- Carries a drive wheel of a floor robot and turns with it.
- Datum: the wheel's middle plane, positive toward the gear case.
- Wheel hub: plastic, blind bore 3.94 mm, from −7 to +0.5 mm.
- Bush in the gear case: plastic, 4.2 mm bore, from +0.8 to +16.3 mm.
- Drive gear: acetal, 3.92 mm bore, from +16.5 to +23.9 mm. Beyond it lies a recess 6.4 mm across and 1 mm deep. Its 20° teeth have a pitch circle of 27.6 mm and lie from +20.9 to +24.9 mm.
- Loads: 30 N across the wheel, for the robot's whole weight on one side with some margin, and 0.45 N m of torque at stall.
- It goes in from the gear's side, by hand press.
- Hair, dust and damp reach the wheel end. Speed is 85 rpm.
- Two per robot, 120,000 a year.

One pin can join gear and wheel if both grip it, so I use a 4 mm steel pin, 30.5 mm long under its head and knurled at both ends. It ends at −6.6 mm, 0.4 mm short of the hub's blind end.

- **Strength:** from the wheel's plane to the middle of the bush is 8.6 mm. 30 × 8.6 = 258 N mm gives 41 MPa in bending, and 0.45 N m adds 36 MPa in shear, or 43 MPa at the knurls' roots, 3.75 mm across. On the other side the gear's teeth push with 450 / (13.8 × cos 20°) = 34.7 N at stall, 14.3 mm from the middle of the bush, which gives 79 MPa. Soft steel takes that without hardening.
- **Head:** 6 mm across and 1 mm thick, it lies flush in the gear's recess and sets how deep the pin goes.
- **Grip:** gear and hub are pressed on, and a smooth press fit in plastic relaxes and can slip at stall. So both ends have a straight knurl of 24 ridges: 4.2 mm over the crests from 0.5 to 7 mm under the head, for the gear, and 4.1 mm from 24 to 30 mm, for the hub. The hub's knurl is the smaller because it passes through the gear and the bush first. It clears the bush by 0.05 mm all round. The ridges of both knurls stand in line, so in a straight press the gear's follow the grooves that the hub's have left, and bite 0.05 mm deeper. At stall the ridges carry 450 / 2 = 225 N. In the hub they bite 0.08 mm, which gives 225 / (24 × 0.08 × 6) = 20 MPa; in the gear the fresh 0.05 mm alone gives 225 / (24 × 0.05 × 6.5) = 29 MPa. Even ABS yields only at about 40 MPa, and acetal at about 60. The middle stays smooth for the bush.
- **Tip:** a 0.4 mm chamfer leads it into each bore.

Cold heading forms the head from wire and rolling forms the knurls, both without waste, which suits 120,000 a year. Zinc plating protects it from damp.

The part in build123d (millimetres):

```python
"""Axle, knurled at both ends for the gear and the wheel's hub. Origin under the head, at +23.9 mm from the wheel's middle plane; +z runs toward the wheel."""

from build123d import *

AXLE_D = 4


def poly(points, r=0):
    area = sum(a[0] * b[1] - a[1] * b[0] for a, b in zip(points, [*points[1:], points[0]]))
    with BuildSketch() as s:
        Polygon(*(points if area > 0 else points[::-1]), align=None)
        if r:
            fillet(s.vertices(), r)
    return s.sketch


def turned(profile, at=(0, 0), span=None):
    """A profile (radius, height) revolved about an upright axis: all round, or over a span of degrees from the front."""
    face = Plane.XZ * poly(profile).face()
    if span:
        return Pos(*at) * Solid.revolve(Rot(0, 0, span[0] - 90) * face, span[1] - span[0], Axis.Z)
    return Pos(*at) * Solid.revolve(Rot(0, 0, 7) * face, 360, Axis.Z)


AXLE_LENGTH = 30.5
KNURLS = [(4.2, 0.5, 7), (4.1, 24, 30)]  # over the crests, start and end: for the gear, and for the hub, whose knurl passes through gear and bush
KNURL_ROOT_D = 3.75


def headed_pin(length, head_d):
    """A 4 mm pin along +z with its head below z = 0."""
    r = AXLE_D / 2
    return [(0, -1), (head_d / 2 - 0.2, -1), (head_d / 2, -0.8), (head_d / 2, 0), (r, 0), (r, length - 0.4), (r - 0.4, length), (0, length)]


def knurl_grooves(start, end):
    """24 grooves of 90 degrees, which leave the ridges of a straight knurl; those of both knurls are in line."""
    r = KNURL_ROOT_D / 2
    vee = Pos(0, 0, start) * poly([(r, 0), (r + 0.25, -0.25), (r + 0.25, 0.25)]).face()
    return [Solid.extrude(Rot(0, 0, 15 * k) * vee, (0, 0, end - start)) for k in range(24)]


with BuildPart() as p:
    add(turned(headed_pin(AXLE_LENGTH, 6)))
    for d, start, end in KNURLS:
        add(turned([(0, start), (d / 2, start), (d / 2, end), (0, end)]))
        add(knurl_grooves(start, end), mode=Mode.SUBTRACT)

result = p.part
```
